This cradle tilts a 15 g board camera by 90° up and down inside the dry drum of an underwater drone, and 150 are made a year. With x along the tilt axis and the camera looking toward -y, a two-armed servo horn offers its face at x = -13.5 mm, with M2 threads 11 mm apart, and is the only support; the camera board is 32 mm square with holes 28 mm apart each way, its lens ends 21.5 mm in front of the board's back, and a plug sticks out 4 mm behind it, 12.5 mm from the middle toward +x. The drum's window has a 39 mm inner radius, its end recess a 25.5 mm radius and a floor at x = -20 mm, the servo's bracket reaches 11.2 mm ahead of the axis and 10 mm above it, and the servo stalls at 0.25 N m.

The lens and the servo's bracket fix where the camera sits. With the board's back 15.5 mm from the axis, the lens ends at 37 mm, 2 mm inside the window. The frame is 3.5 mm thick, so its back passes 2 mm over the bracket when the camera looks up.

One cheek, 2.5 mm thick, screws to the horn's outer face. A stall loads its two M2 screws with 250 / 11 = 23 N each. There is no second cheek: that side of the frame is open, so the camera's lead reaches its plug from the tilt axis and needs no more length as it turns.

Four 5 mm bosses, 6 mm deep, give the camera's tapping screws more hold than the thin frame would.

It is printed in ASA, lying on the camera's seat. The seat comes out flat, and cheek and bosses rise from it without supports.

The part in CadQuery (millimetres):

```python
"""Cradle. One cheek on the servo's horn, whose two ball bearings carry it, and the camera across the front. It is open to port for the camera's plug."""

import cadquery as cq

HORN_PITCH = 11
CRADLE_FACE, CRADLE_T, CRADLE_W, CHEEK_T, CAMERA_PITCH = 15.5, 3.5, 32, 2.5, 28    # 32 mm board camera, M2 at 28
CLEAR = {2: 2.4, 2.5: 2.9, 3: 3.4, 4: 4.5, 5: 5.5}


def corners(centre, pitch):
    return [(centre[0] + i * pitch[0] / 2, centre[1] + j * pitch[1] / 2) for i, j in ((1, 1), (-1, 1), (-1, -1), (1, -1))]


SIDES = (1, -1)
CAMERA_HOLES = corners((0, 0), (CAMERA_PITCH, CAMERA_PITCH))
CRADLE_X = CRADLE_W / 2

FRONT = cq.Plane(origin=(0, -CRADLE_FACE, 0), xDir=(1, 0, 0), normal=(0, -1, 0))
SIDE = cq.Plane(origin=(-CRADLE_X, 0, 0), xDir=(0, 1, 0), normal=(1, 0, 0))

opening = (
    cq.Workplane(FRONT)
    .center(CRADLE_X, 0)
    .rect(CRADLE_W + 21, 22)
    .extrude(-CRADLE_T)
    .edges("|Y")
    .fillet(3)
)
cheek = (
    cq.Workplane(SIDE)
    .circle(8.5)
    .extrude(CHEEK_T)
    .union(
        cq.Workplane(SIDE)
        .polyline([(-CRADLE_FACE, -10), (0, -8.5), (0, 8.5), (-CRADLE_FACE, 10)])
        .close()
        .extrude(CHEEK_T)
    )
)
posts = cq.Workplane(FRONT).pushPoints(CAMERA_HOLES).rect(5, 5).extrude(-6)
camera_holes = cq.Workplane(FRONT).pushPoints(CAMERA_HOLES).circle(1.8 / 2).extrude(-6)
horn_holes = (
    cq.Workplane(SIDE)
    .pushPoints([(0, s * HORN_PITCH / 2) for s in SIDES])
    .circle(CLEAR[2] / 2)
    .extrude(CHEEK_T)
)

cradle = (
    cq.Workplane(FRONT)
    .rect(CRADLE_W, CRADLE_W)
    .extrude(-CRADLE_T)
    .cut(opening)
    .union(cheek)
    .union(posts)
    .cut(camera_holes)
    .cut(horn_holes)
)

result = cradle
```
